- Carries the motor of a robot's wrist belt and lets a fitter tension that belt.
- Datum: motor axis in mid-position; x along the belt.
- Motor: 40 mm square, pilot 30 × 2.5 high, four M4 screws on a 46 circle at 45°, coming from the motor's side and reaching 5 mm past its flange.
- Forearm: the plate lies on a ledge in a well 66 long (x from −31 to 35) and 72 wide. M4 threads at x = ±16, y = ±29, each screw clamping with about 4 kN.
- Adjustment: 1.5 mm each way along x.
- Belt pull up to 200 N, 20 mm above the ledge. The pulley begins 14 mm above it.
- Enclosed and dry.
- Quantity: 1,000 a year.

Tensioning by sliding the whole motor needs only four slots, so this can be a flat plate: 52 × 70 × 4 mm, laser-cut from S235. Each slot is 4.5 mm wide with 3 mm between its end centres, which gives the 1.5 mm each way and takes up 6 mm of belt length from end to end.

The plate leaves 1 mm on each side of the 72 mm well, so it can't turn far while it is being slid. Along the belt it keeps at least 3.5 mm free at either end of its travel.

Friction holds the setting: four screws at 4 kN and μ = 0.15 resist 2.4 kN, against 200 N of belt pull. Steel lets me tap the motor's M4 threads in 4 mm, 5.7 turns, and takes the clamping under the slots' screw heads. The centre hole is 30.3 mm, an easy fit on the motor's pilot. Zinc plating is enough inside the forearm.

CAD program (FreeCAD, mm):

```python
"""Belt motor plate."""

import FreeCAD as App
import Part
from FreeCAD import Vector
from math import cos, radians, sin

CLEAR = {3: 3.4, 4: 4.5, 5: 5.5, 6: 6.6, 8: 9}
SERVO_150 = dict(pilot=30, circle=46, screw=4)
BELT_PLATE = (52, 70, 4)
BELT_SLOTS = (32, 58)


def polar(r, angle):
    return r * cos(radians(angle)), r * sin(radians(angle))


def bolt_circle(d, count, start=0.0, centre=(0, 0)):
    return [(centre[0] + u, centre[1] + v) for u, v in (polar(d / 2, start + 360 * k / count) for k in range(count))]


def corners(w, h, centre=(0, 0)):
    return [(centre[0] + i * w / 2, centre[1] + j * h / 2) for i, j in ((1, 1), (-1, 1), (-1, -1), (1, -1))]


def motor_holes(servo, centre=(0, 0)):
    return bolt_circle(servo["circle"], 4, 45, centre)


def slot(x, y, separation, width, height):
    """A slot along x, centred on a point, standing on the XY plane."""
    c, r = separation / 2, width / 2
    a, b = Vector(x - c, y - r, 0), Vector(x + c, y - r, 0)
    d, e = Vector(x + c, y + r, 0), Vector(x - c, y + r, 0)
    wire = Part.Wire([
        Part.LineSegment(a, b).toShape(),
        Part.Arc(b, Vector(x + c + r, y, 0), d).toShape(),
        Part.LineSegment(d, e).toShape(),
        Part.Arc(e, Vector(x - c - r, y, 0), a).toShape(),
    ])
    return Part.Face(wire).extrude(Vector(0, 0, height))


width, length, thickness = BELT_PLATE

plate = Part.makeBox(width, length, thickness, Vector(-width / 2, -length / 2, 0))
plate = plate.makeFillet(6, [e for e in plate.Edges if abs(e.Length - thickness) < 1e-6])

cuts = [Part.makeCylinder(SERVO_150["pilot"] / 2 + 0.15, thickness)]
cuts += [slot(x, y, 3, CLEAR[4], thickness) for x, y in corners(*BELT_SLOTS)]
cuts += [Part.makeCylinder(SERVO_150["screw"] / 2, thickness, Vector(x, y, 0)) for x, y in motor_holes(SERVO_150)]

result = plate.cut(cuts)
Part.show(result)
```
